This gear is one of three planets in the reduction stage between a servo motor and a robot's drive wheel.

It runs between an 18-tooth sun on the motor shaft and a fixed internal ring of 54 teeth. Both are module 0.6 with a 20 degree pressure angle. It turns on a hardened pin of 4.00 mm, whose axis lies 10.8 mm from the sun's. Along the pin there is 8.5 mm between two hard, flat thrust faces.

The sun delivers 0.32 N m continuously and 0.96 N m at peak, shared by the three planets, at up to 3,000 rpm. The planet then spins at 2,250 rpm on its pin. Allow about 0.12 mm of backlash at each mesh. The stage is greased once and never opened. A year's build takes 12,000.

A centre distance of 10.8 at module 0.6 leaves 18 teeth for the planet. With 12,000 a year, pressing the teeth from steel powder beats cutting them one gear at a time. The straight gear has no undercut along its axis, so it leaves the die in its final shape except for the bore.

At peak each mesh carries 0.96 / 0.0054 / 3 = 59 N. A tooth is 8 mm wide, 1.35 mm high and 0.90 mm thick at its root, not counting the rounded corners, so at its tip this load bends it with up to 6 x 59 x 1.35 / (8 x 0.90 x 0.90) = 74 MPa, without the notch effect of the root's corners. The 8 mm also leave 0.5 mm of end play.

A planet's teeth bend both ways, and cracks would start in sharp corners at their roots. The corners therefore have a radius of 0.2 mm, which keeps the notch effect to a factor of about 1.5 at most, or 1.5 x 74 = 111 MPa; the sun's and the ring's teeth clear it.

There is no separate bush: 2.6 mm of metal lies between bore and tooth root, and the pores hold oil for the pin. The gear is hardened first and then honed to 4.03, since hardening moves the bore. The pin's pressure is 118 / (4 x 8) = 3.7 MPa. Teeth are thinned by 0.06 mm, half of the backlash.

The model, in build123d:

```python
"""Planet gear."""

import math
from build123d import *

MODULE = 0.6
PLANET_TEETH = 18
BACKLASH = 0.12
GEAR_W = 8
PLANET_BORE = 4.03
ROOT_R = 0.2  # the teeth bend both ways, and would crack from sharp corners


def polar(radius, angle):
    return radius * math.cos(math.radians(angle)), radius * math.sin(math.radians(angle))


def gear_flanks(teeth, addendum, dedendum, backlash):
    """For each 20 degree involute tooth, the points up its leading flank and down its trailing one."""
    pitch, pressure = MODULE * teeth / 2, math.radians(20)
    base, root, tip = pitch * math.cos(pressure), pitch - dedendum * MODULE, pitch + addendum * MODULE
    start = max(base, root)
    flank = []
    for radius in [root] * (root < base) + [start, (2 * start + tip) / 3, tip]:
        roll = math.acos(min(base / radius, 1))
        half = (math.pi * MODULE - backlash) / (4 * pitch) + math.tan(pressure) - pressure - math.tan(roll) + roll
        flank.append((radius, math.degrees(half)))
    return [([polar(r, 360 * k / teeth - a) for r, a in flank], [polar(r, 360 * k / teeth + a) for r, a in flank[::-1]]) for k in range(teeth)]


def gear_outline(teeth, addendum=1, dedendum=1.25, backlash=BACKLASH):
    flanks = gear_flanks(teeth, addendum, dedendum, backlash)
    with BuildSketch(mode=Mode.PRIVATE) as outline:
        with BuildLine():
            for (up, down), (following, _) in zip(flanks, flanks[1:] + flanks[:1]):
                ThreePointArc(up[-3:])
                Line(up[-1], down[0])
                ThreePointArc(down[:3])
                Polyline(down[2:] + following[:-2])
        make_face()
    return outline.face()


bore = PLANET_BORE

with BuildPart() as planet:
    with BuildSketch() as section:
        add(gear_outline(PLANET_TEETH), rotation=180 / PLANET_TEETH)
        # Only the roots' corners lie more than one module inside the pitch circle
        fillet([v for v in section.vertices() if math.hypot(v.X, v.Y) < MODULE * (PLANET_TEETH / 2 - 1)], ROOT_R)
        Circle(bore / 2, mode=Mode.SUBTRACT)
    extrude(amount=GEAR_W)

result = planet.part
```
